The elbow motor of a robot arm stands out of its housing and needs a cover against dust, paint mist and knocks, at 5 to 40 °C, on 300 arms a year. The housing's round face, 191 mm across with a 164 mm opening, has four M5 threads on a 176 mm circle at 45° and takes a flat gasket that is 0.8 mm thick when squeezed. From that face and the motor's axis, the motor is 80 mm square up to 4 mm out, 77 mm across up to 38 mm and 56 mm across up to 60 mm; a plug on its upper side reaches 40 mm from the axis between 42 and 56 mm out, and its cable leaves sideways. Purge air presses from within at about 1.4 kPa.

The purge pushes with only 1.4 kPa × 0.021 m² = 30 N, so casting and handling set the wall, not load. I take A356 cast in sand over a core, with a 4 mm wall.

The dome is 190 mm across at its rim and 68 mm high. Inside, with the gasket, that leaves about 5 mm beyond the motor's end. A hood 72 mm wide and 63 mm high grows out of the upper side, to 92 mm from the axis, and adds room above the plug and its cable.

The screws stand on a 176 mm circle, close to the sloping wall. Four ribs inside take them. Straight ribs would tear the core over almost 30 mm of depth as it leaves its box, so these have 1.5° of draft and widen inward from the rim, by 0.8 mm a side. Deep counterbores from outside leave 7 mm under each head, so that short M5 screws do. The rim is faced on a lathe for the gasket; then the dome is tumbled and painted.

CAD program (build123d, mm):

```python
"""Elbow dome. x runs outward along the motor's axis from the dome's faced rim, which lies 0.8 mm off the housing's face; z is up."""

import math
from dataclasses import dataclass
from functools import cache
from build123d import *

def disc(d, centre=(0, 0)):
    return [(*centre, d / 2)]


def oblong(u0, u1, v0, v1, r):
    return [(u0 + r, v0 + r, r), (u1 - r, v0 + r, r), (u1 - r, v1 - r, r), (u0 + r, v1 - r, r)]


def grown(shape, by):
    return [(u, v, r + by) for u, v, r in shape]


def polar(r, angle, centre=(0, 0)):
    return centre[0] + r * math.cos(math.radians(angle)), centre[1] + r * math.sin(math.radians(angle))


def ring(pcd, count, first=0, centre=(0, 0)):
    return [polar(pcd / 2, first + 360 * k / count, centre) for k in range(count)]


DRAFT = 1.5
STOCK = 3
OVER = 1
BLEND = 5  # fillet where two bodies of a casting meet
PITCH = {3: 0.5, 4: 0.7, 5: 0.8, 6: 1, 8: 1.25, 10: 1.5, 12: 1.75, 16: 1.5}  # M16 is fine
TAP_DRILL = {3: 2.5, 4: 3.3, 5: 4.2, 6: 5, 8: 6.8, 10: 8.5, 12: 10.2, 16: 14.5}
CLEARANCE = {3: 3.4, 4: 4.5, 5: 5.5, 6: 6.6, 8: 9, 10: 11, 16: 18.5}
COUNTERBORE = {3: 6, 4: 8, 5: 10, 6: 11, 8: 15, 10: 18, 16: 30}
SUNK_HEAD = 2.24  # ISO 10642, times the thread
COVER_WALL = 4
ELBOW_DOME, ELBOW_DOME_PCD = [(95, 0), (74, 56, 40), (40, 68, 50), (0, 68)], 176
PLUG_HOOD, PLUG_HOOD_DEPTH = oblong(-36, 36, 0, 92, 14), 63
AXES = {"X": Vector(1, 0, 0), "Y": Vector(0, 1, 0), "Z": Vector(0, 0, 1)}


def spot(axis, at, u=0, v=0):
    """The point at a place along an axis; u and v are the other two coordinates, in the order x, y, z."""
    return Vector(*{"X": (at, u, v), "Y": (u, at, v), "Z": (u, v, at)}[axis])


def across(axis, at):
    return {"X": Plane.YZ.offset(at), "Y": Plane.XZ.offset(-at), "Z": Plane.XY.offset(at)}[axis]


def corners(shape):
    """For each circle of an outline: where its arc begins, its middle and its end."""
    normals = [math.atan2(v1 - v0, u1 - u0) - math.acos((r0 - r1) / math.hypot(u1 - u0, v1 - v0))
               for (u0, v0, r0), (u1, v1, r1) in zip(shape, [*shape[1:], shape[0]])]
    arcs = []
    for k, (u, v, r) in enumerate(shape):
        start, end = normals[k - 1], normals[k]
        sweep = (end - start) % math.tau if r > 0 else -((start - end) % math.tau)
        arcs.append([polar(r, math.degrees(start + sweep * share), (u, v)) for share in (0, 0.5, 1)])
    return arcs


def outline(shape):
    with BuildSketch() as sketch:
        if len(shape) == 1:
            with Locations(shape[0][:2]):
                Circle(shape[0][2])
        else:
            arcs = corners(shape)
            with BuildLine():
                for arc, following in zip(arcs, [*arcs[1:], arcs[0]]):
                    ThreePointArc(*arc)
                    Line(arc[2], following[0])
            make_face()
    return sketch.sketch


def polygon(points):
    """A face through points (u, v); a third number rounds that corner."""
    with BuildSketch() as sketch:
        with BuildLine():
            Polyline([p[:2] for p in points], close=True)
        make_face()
        for u, v, radius in (p for p in points if len(p) == 3):
            fillet(sketch.vertices().sort_by_distance((u, v, 0))[0], radius)
    return sketch.sketch


def prism(axis, shape, start, end, taper=0, edge=0):
    """An outline extruded from start to end, with draft and a rounded far edge."""
    way = AXES[axis] * math.copysign(1, end - start)
    with BuildPart() as part:
        extrude(across(axis, start) * (outline(shape) if isinstance(shape, list) else shape), abs(end - start), dir=way)
        if taper:
            draft([f for f in part.faces() if abs(f.normal_at().dot(way)) < 0.5], Plane(spot(axis, start), z_dir=way), taper)
        if edge:
            fillet(part.faces().sort_by(Axis((0, 0, 0), way))[-1].edges(), edge)
    return part.part


def turned(axis, profile, centre=(0, 0)):
    """A profile of points (radius, place along the axis) revolved about that axis."""
    origin, radial = spot(axis, 0, *centre), spot(axis, 0, 1, 0)
    with BuildPart() as part:
        revolve(Plane(origin, x_dir=radial, z_dir=radial.cross(AXES[axis])) * polygon(profile), Axis(origin, AXES[axis]))
    return part.part


def stepped(start, *steps):
    """Profile points of diameters in a row; each step is (diameter, where it ends)."""
    ends = [start, *(end for _, end in steps)]
    return [(d / 2, z) for (d, end), begin in zip(steps, ends) for z in (begin, end)]


def cut(*solids):
    add(list(solids), mode=Mode.SUBTRACT)


@dataclass(frozen=True)
class Feature:
    """A machined feature: the way that its face looks ("+X"), and where that face lies."""
    way: str
    at: float

    @property
    def axis(self):
        return self.way[1]

    @property
    def sign(self):
        return 1 if self.way[0] == "+" else -1

    def down(self, depth):
        return self.at - self.sign * depth

    def place(self, point, depth=0):
        return Location(Plane(spot(self.axis, self.down(depth), *point), z_dir=AXES[self.axis] * self.sign))


@dataclass(frozen=True)
class Facing(Feature):
    """An open face: all stock above it goes."""
    shape: list
    stock: float = 4 * STOCK

    def cutters(self):
        return [prism(self.axis, self.shape, self.at, self.down(-self.stock))]


@dataclass(frozen=True)
class Holes(Feature):
    """A pattern of holes. kind: "clear" for a screw of that size, "tap", "ream" or "drill"; sunk: depth of a counterbore; cone: countersunk; mouth: a chamfer."""
    points: list
    size: float
    depth: float
    kind: str = "clear"
    blind: bool = False
    sunk: float = 0
    cone: bool = False
    mouth: float = 0

    @property
    def d(self):
        return CLEARANCE[self.size] if self.kind == "clear" else self.size

    @property
    def drilled(self):
        """How deep the drill's full diameter goes."""
        return self.depth + (3 * PITCH[self.size] if self.kind == "tap" else 1 if self.kind == "ream" else 0) if self.blind else self.depth + OVER

    def cutters(self):
        steps = [(COUNTERBORE[self.size], -self.sunk)] if self.sunk else []
        if self.blind and self.kind == "tap":
            steps += [(self.d, -self.depth), (TAP_DRILL[self.size], -self.drilled)]
        else:
            steps += [(self.d, -self.drilled)]
        profile = stepped(0, *steps)
        if self.cone:
            head = SUNK_HEAD * self.size / 2
            profile[:1] = [(head, 0), (self.d / 2, self.d / 2 - head)]
        if self.mouth:
            profile[:1] = [*stepped(STOCK, (self.d + 2 * self.mouth, 0)), (self.d / 2, -self.mouth)]
        hole = turned("Z", [(0, profile[0][1]), *profile, (0, -self.drilled)])
        return [self.place(point) * hole for point in self.points]

    def threads(self):
        return [{"male": False, "d": self.size, "pitch": PITCH[self.size], "from": list(spot(self.axis, self.at, *p)), "to": list(spot(self.axis, self.down(self.depth), *p))} for p in self.points]


def machine(*setups):
    """Cuts the features of each set-up out of the piece that is being built."""
    for features in setups:
        for feature in features:
            cut(*feature.cutters())


def cover_features(axis, shape, points, size, thickness, flange):
    """A cover on the plane 0, standing toward the plus side: its joint face, then its counterbored holes."""
    return [Facing("-" + axis, 0, grown(shape, 12))], [Holes("+" + axis, thickness, points, size, thickness, sunk=thickness - flange)]


def dome(profile, wall=0):
    """A dome about x on the plane 0, with stock under its rim; with wall, the room in it."""
    (rim, _), (shoulder, height, _), past = *profile[:2], 5 * COVER_WALL
    with BuildSketch() as section:
        add(polygon([(-past, -past), (rim + past * (rim - shoulder) / height, -past), *profile[1:-1], (-past, profile[-1][1])]))
        if wall:
            offset(amount=-wall)
        add(polygon([(0, -STOCK), (2 * rim, -STOCK), (2 * rim, 2 * rim), (0, 2 * rim)]), mode=Mode.INTERSECT)
    with BuildPart() as part:
        revolve(Plane((0, 0, 0), x_dir=(0, 1, 0), z_dir=(0, 0, -1)) * section.sketch, Axis.X)
    return part.part


def dome_ribs(bolts, profile):
    """Ribs that stand in from a dome's wall and take its screws; they widen inward from the rim, so that the core leaves its box."""
    return [prism("X", [(y, z, 8), (1.2 * y, 1.2 * z, 8)], -STOCK, profile[-1][1], -DRAFT) for y, z in bolts]


ELBOW_DOME_BOLTS = ring(ELBOW_DOME_PCD, 4, 45)
ELBOW_DOME_FACE, ELBOW_DOME_HOLES = cover_features("X", disc(2 * ELBOW_DOME[0][0]), ELBOW_DOME_BOLTS, 5, 42, 7)


def elbow_dome_skin():
    with BuildPart() as skin:
        add(dome(ELBOW_DOME))
        add(prism("X", PLUG_HOOD, -STOCK, PLUG_HOOD_DEPTH, DRAFT, 8))
        fillet(skin.edges(Select.NEW), BLEND)
    return skin.part


@cache
def elbow_dome_casting():
    with BuildPart() as room:
        add(dome(ELBOW_DOME, COVER_WALL))
        add(prism("X", grown(PLUG_HOOD, -COVER_WALL), -STOCK, PLUG_HOOD_DEPTH - COVER_WALL, DRAFT, 4))
        cut(*dome_ribs(ELBOW_DOME_BOLTS, ELBOW_DOME))
    with BuildPart() as casting:
        add(elbow_dome_skin())
        cut(room.part)
    return casting.part


with BuildPart() as cover:
    add(elbow_dome_casting())
    machine(ELBOW_DOME_FACE, ELBOW_DOME_HOLES)

result = cover.part
```
